The top of a marking station's lift column has to be closed and the lift screw's upper bearing housing held there, 60 times a year. From the screw's axis the column's end reaches 34 mm back, 48 mm forward and 40 mm to each side, and has M6 threads at x -26 and 20, y ±32. The housing is 46 mm square, lies flush with the column's end inside it, and has M4 threads at ±17 by ±17. The screw's 12 mm journal passes up to a handwheel that turns 16 mm above the column's end. The housing hangs with 150 N, and pushes up with about 4 kN if the wheel is forced at the lower stop.

Only a flat plate fits between column and wheel. I make it 10 mm thick, which leaves 6 mm under the handwheel, and countersink all eight screws so that nothing stands up into that gap.

The upward push sets the strength. Two rows of M6 screws, 32 mm from the axis, each hold 2 kN. With the housing's pressure spread evenly, the bending moment is 2,000 x (32 - 11.5) = 41 N·m. Across the middle, where the journal's hole leaves 69 mm of width, that is 36 MPa, low for 6061-T6.

The outline follows the column, 82 by 80 mm, with 6 mm radii on the two rear corners. The journal's hole is 13 mm, half a millimetre clear all round, because the housing locates the screw and the cap must not. The plate therefore needs no fitted bore: it is laser-cut, drilled and countersunk.

The part in build123d (millimetres):

```python
"""Column cap. The origin lies on the screw's axis in the top face, 10 mm above the column's end; x points forward."""

from itertools import product as combine
from build123d import *

UP = (0, 0, 1)
CLEAR = {3: 3.4, 4: 4.5, 5: 5.5, 6: 6.6, 8: 9}
SUNK_HEAD = 2.24  # ISO 10642 head, in diameters
COLUMN_W = 80
COLUMN_BACK = -34
COLUMN_LIP = 48
END_PLATE_T = 10
COLUMN_PORTS = ((-26, -32), (-26, 32), (20, -32), (20, 32))
HOUSING_SCREW = 17


def at(origin, z=UP, x=None):
    """A place whose z axis points along z."""
    return Location(Plane(origin=origin, x_dir=x, z_dir=z))


def grid(xs, ys, zs=(0,)):
    return list(combine(xs, ys, zs))


def both(size):
    return (-size, size)


HOUSING_HOLES = grid(both(HOUSING_SCREW), both(HOUSING_SCREW))


def block(x, y, z, mode=Mode.ADD):
    """A box between the given limits."""
    with Locations((sum(x) / 2, sum(y) / 2, sum(z) / 2)):
        Box(abs(x[1] - x[0]), abs(y[1] - y[0]), abs(z[1] - z[0]), mode=mode)


def bore(d, depth, points=((0, 0, 0),), out=UP):
    """Holes that start at the points, on a face that looks along out."""
    with Locations(*[at(p, out) for p in points]):
        Cylinder(d / 2, depth, align=(Align.CENTER, Align.CENTER, Align.MAX), mode=Mode.SUBTRACT)


def cone(d, inner, points, out):
    with Locations(*[at(p, out) for p in points]):
        Cone(inner / 2, d / 2, (d - inner) / 2, align=(Align.CENTER, Align.CENTER, Align.MAX), mode=Mode.SUBTRACT)


def countersunk(m, depth, points, out=UP):
    bore(CLEAR[m], depth, points, out)
    cone(SUNK_HEAD * m, CLEAR[m], points, out)


with BuildPart() as cap:
    block((COLUMN_BACK, COLUMN_LIP), both(COLUMN_W / 2), (-END_PLATE_T, 0))
    fillet(cap.edges().filter_by(Axis.Z).group_by(Axis.X)[0], 6)
    bore(13, END_PLATE_T)
    countersunk(6, END_PLATE_T, [(*p, 0) for p in COLUMN_PORTS])
    countersunk(4, END_PLATE_T, HOUSING_HOLES)

result = cap.part
```
